- Carries the builder's name and number on the outside of a boat's transom for the life of the boat.
- Mounting: two tapped M4 holes, 72 mm apart on a level line, in 6 mm painted aluminium plate.
- M4 button-head screws, with heads 7.6 mm across, are in stock in 6 mm length.
- No load beyond a brush or a rope dragged across it.
- Constant salt spray and sun; people climb past it.
- Ten a year.

Lettering that must outlast paint wants a bare metal that needs none, so this is 316 stainless, cut by laser. Tumbling takes the sharpness off the edges, and polishing helps it shed salt. In salt water stainless steel makes the aluminium beside it corrode wherever the paint is broken, as it is in the tapped holes. So the plate is bedded in insulating compound, and the screws are set in thread-locking sealant.

It carries no load, so 1 mm is enough, and the 6 mm screws still have 5 mm in the transom's thread. The plate is 86 × 22 mm. That leaves 7 mm from each hole's centre to the end, and about 64 mm between the screw heads for the text. A blank plate would identify nothing, so the builder's name and the boat's own number are engraved in its outer face, on two lines, 0.2 mm deep and 5 mm high. At about 4 mm a letter, each line holds 16. The engraving is done with a cutter, as a laser's heat would leave grooves that rust in salt. It comes after polishing, which would blur the letters, and before the plate is fitted. The program draws the blank that all ten boats share, since the number differs on each. The holes are 4.5 mm, which forgives small errors in the tapped pair. Corners have a 2 mm radius, so they do not catch a rope.

The part in CadQuery (millimetres):

```python
"""Builder plate."""

import cadquery as cq

CLEAR = {3: 3.4, 4: 4.5, 5: 5.5, 6: 6.6, 8: 9, 10: 11, 12: 13}  # clearance holes


def pair(wide, y=0):
    return [(wide / 2, y), (-wide / 2, y)]


PLAQUE_T = 1
PLAQUE_SCREWS = pair(72)


def flat(wide, long, t, corner, *holes):
    """A plate on z = 0 with groups of holes, each (points, diameter)."""
    plate = (
        cq.Workplane("XY")
        .rect(wide, long)
        .extrude(t)
        .edges("|Z")
        .fillet(corner)
    )
    for points, d in holes:
        plate = plate.cut(cq.Workplane("XY").pushPoints(points).circle(d / 2).extrude(t))
    return plate


result = flat(86, 22, PLAQUE_T, 2, (PLAQUE_SCREWS, CLEAR[4]))  # name and number are engraved 0.2 deep after polishing
```
